At the far end of a belt drive the belt has to turn back. The belt is 25 mm wide with its teeth inward. Its cords lie 1.8 mm above the tooth tips, and its back 0.9 mm above the cords. At the drive pulley the cords run on a radius of 23.87 mm, and both runs must stay parallel, because a carriage is clamped to one of them.

The wheel turns on a fixed 12 mm axle, on two ball bearings of 12 x 28 x 8 mm. Retaining rings hold the bearings' outer faces 32 mm apart, evenly about the belt's middle. The fork that carries the axle is 37 mm wide inside, and its floor lies 32.5 mm from the axis.

Speed is up to 600 rpm in both directions, and the belt pulls on the axle with up to 1.3 kN. One per machine, 60 a year.

Parallel runs fix the running radius: 23.87 less 1.8 gives 22.07 mm. The wheel transmits no torque, so the tooth tips can run on a smooth tread, and the whole piece is turned from 6061 bar without cutting teeth.

The tread is 27 mm wide, 1 mm more than the belt on each side. Flanges of 50 mm diameter cover the belt's full thickness and stay 7.5 mm clear of the fork's floor.

The outer rings turn with the wheel, so they are the ones pressed in. Each seat is 0.015 mm under 28 mm and 8 mm deep, against a shoulder 2 mm high, which brings the bearings flush with the 32 mm wide body. Each bearing carries about 0.65 kN. Between seat and tread there are 8 mm of metal.

The part in CadQuery (millimetres):

```python
"""Return pulley."""

from math import pi
import cadquery as cq

LEAD_IN = 0.5
SEAT_PRESS = 0.015
TOOTH_PITCH = 5
TOOTH_H = 1.2
CORD_H = 0.6
PULLEY_TEETH = 30
PULLEY_W = 27
PITCH_R = PULLEY_TEETH * TOOTH_PITCH / (2 * pi)
TIP_TO_CORD = TOOTH_H + CORD_H
RETURN_R = PITCH_R - TIP_TO_CORD
RETURN_FLANGE_R = 25
WHEEL_W = 32
WHEEL_BEARING = (12, 28, 8)
WHEEL_SEAT = WHEEL_BEARING[1] - SEAT_PRESS


def mirrored(points):
    """A turned section that is alike on both sides of z = 0."""
    return [*points, *[(r, -z) for r, z in reversed(points)]]


def wheel_profile(tread, flange, width=WHEEL_W):
    bore, half = WHEEL_SEAT / 2, width / 2
    floor = half - WHEEL_BEARING[2]
    return mirrored([(tread, PULLEY_W / 2), (flange, PULLEY_W / 2), (flange, half - LEAD_IN), (flange - LEAD_IN, half),
                     (bore + LEAD_IN, half), (bore, half - LEAD_IN), (bore, floor), (bore - 2, floor)])


result = (
    cq.Workplane("XZ")
    .polyline(wheel_profile(RETURN_R, RETURN_FLANGE_R))
    .close()
    .revolve(360, (0, 0, 0), (0, 1, 0))
)
```
